The fixed end of a lift cylinder needs a removable foot on an arm's saddle, a flat face 120 mm long and 140 mm wide. From the saddle's middle there are four M12 threads, 41 mm to each end and 50 to each side, and two 12 mm dowels, 41 mm to each end on the centre line; two upright ears, 12 mm thick, 90 long and 41 apart, stand on the foot and hold the cylinder's pin 50 mm above the saddle. The cylinder pushes lengthwise with up to 19 kN, indoors, and 120 a year are wanted.

The 19 kN thrust should not depend on screw friction, so the two dowels take it in close 12 mm holes, at 84 MPa of shear. The four screws, in 13.5 mm holes, only hold the foot down. Against 19 kN at 50 mm, the two at the pulled end take about 4.7 kN each.

That pull bends the plate between screw and ear. At 12 mm thick it sees roughly 60 MPa, well within mild steel. The outline is 120 × 138 mm with 8 mm corners and stays inside the saddle. Between an ear and a screw head 8.5 mm remain for the weld.

The plate is laser-cut from S235, which welds easily to the ears. After welding, when the plate has stopped moving, it is zinc-plated. The dowel holes are reamed last, as the zinc would close them by 0.01 to 0.02 mm. The reamer goes through foot and saddle together, screwed up and before the dowels go in, so that both dowels bear.

The part in CadQuery (millimetres):

```python
"""Clevis base."""

import cadquery as cq

CLEAR = {4: 4.5, 5: 5.5, 6: 6.6, 8: 9, 10: 11, 12: 13.5, 16: 17.5}


def corners_of(x, y):
    return [(-x, -y), (x, -y), (x, y), (-x, y)]


PLATE_T = 12
SADDLE_LENGTH = 120
CLEVIS_W, CLEVIS_SCREWS = 138, corners_of(41, 50)
CLEVIS_DOWEL, CLEVIS_DOWELS = 12, [(-41, 0), (41, 0)]  # they take the cylinder's thrust


base = (
    cq.Workplane("XY")
    .box(SADDLE_LENGTH, CLEVIS_W, PLATE_T, centered=(True, True, False))
    .edges("|Z")
    .fillet(8)
    .faces(">Z")
    .workplane(origin=(0, 0, PLATE_T))
    .pushPoints(CLEVIS_SCREWS)
    .hole(CLEAR[12])
    .pushPoints(CLEVIS_DOWELS)
    .hole(CLEVIS_DOWEL)
)

result = base
```
